This piece holds the upper bearing of an actuator's output shaft and also centres the whole unit in the customer's bracket.

- Datum: floor of a round recess in the housing, 39 mm across and 4 mm deep; heights upward.
- Bearing: 10 × 19 × 5, from height 0; inner ring 12.9 mm outside. It must go in by hand.
- Shaft: 10 mm, turning, passes out through the top.
- Bracket: lies flat on the housing's top face, at height 4, and fits a 25 h9 boss that rises 2.5 mm above it.
- Four M3 screws at radius 16.5, 16° either side of the long axis; heads 5.6 mm across, 2.4 mm high.
- Loads: 29 N upward, and about 550 N sideways when the actuator strikes its stop.
- 20,000 a year.

Bearing, recess and bracket must share one axis, so the part is round and turned from 6061-T6. The bearing seat and the outer rim that centres it in the housing are cut in one holding.

The rim is 38.95 mm, with 0.05 mm of play in the recess. The seat is bored to 19 H7, 0 to 0.021 mm over size, so the bearing, which is never over 19 mm, goes in by hand. The seat is 5.1 mm deep. That extra 0.1 mm lets the flange sit firmly on the recess floor without clamping the bearing. A shoulder open to 16.5 mm holds only the outer ring. Above it, 0.3 mm of relief keeps the turning inner ring off the lip, and an 11 mm hole clears the shaft.

The boss leaves 3 mm of wall round the bearing for the side load. Screw heads sink 2.5 mm, just below the bracket's face, with 1.5 mm of metal under them. The 6.8 mm sinks break out slightly at the rim, where the recess wall closes them.

CAD program (CadQuery, mm):

```python
"""Bearing retainer."""

import math
import cadquery as cq

SIDES = (-1, 1)
EDGE = 0.3  # broken edge
BEARING_D = 19
BEARING_W = 5
BEARING_SHOULDER_D = 16.5
END_FLOAT = 0.1
RECESS_D, RETAINER_T, PILOT_PLAY = 39, 4, 0.05
BOSS_D, BOSS_H, SHAFT_HOLE_D, RETAINER_RELIEF = 25, 2.5, 11, 0.3  # locating boss h9
SCREW_R, SCREW_ANGLE, SCREW_HOLE_D, SCREW_SINK_D, SCREW_SINK_H = 16.5, 16, 3.4, 6.8, 2.5
SCREWS = [(s * SCREW_R * math.cos(math.radians(SCREW_ANGLE)), t * SCREW_R * math.sin(math.radians(SCREW_ANGLE))) for s in SIDES for t in SIDES]


def retainer_outside():
    r, b, top = (RECESS_D - PILOT_PLAY) / 2, BOSS_D / 2, RETAINER_T + BOSS_H
    return [(b - EDGE, top), (b, top - EDGE), (b, RETAINER_T), (r - EDGE, RETAINER_T), (r, RETAINER_T - EDGE), (r, EDGE), (r - EDGE, 0)]


def retainer_inside():
    seat = BEARING_W + END_FLOAT
    return [(BEARING_D / 2 + EDGE, 0), (BEARING_D / 2, EDGE), (BEARING_D / 2, seat), (BEARING_SHOULDER_D / 2, seat),
            (BEARING_SHOULDER_D / 2, seat + RETAINER_RELIEF), (SHAFT_HOLE_D / 2, seat + RETAINER_RELIEF), (SHAFT_HOLE_D / 2, RETAINER_T + BOSS_H)]


retainer = (
    cq.Workplane("XZ")
    .polyline(retainer_outside() + retainer_inside())
    .close()
    .revolve(360, (0, 0), (0, 1))
    .copyWorkplane(cq.Workplane("XY", origin=(0, 0, RETAINER_T)))
    .pushPoints(SCREWS)
    .cboreHole(SCREW_HOLE_D, SCREW_SINK_D, SCREW_SINK_H)
)

result = retainer
```
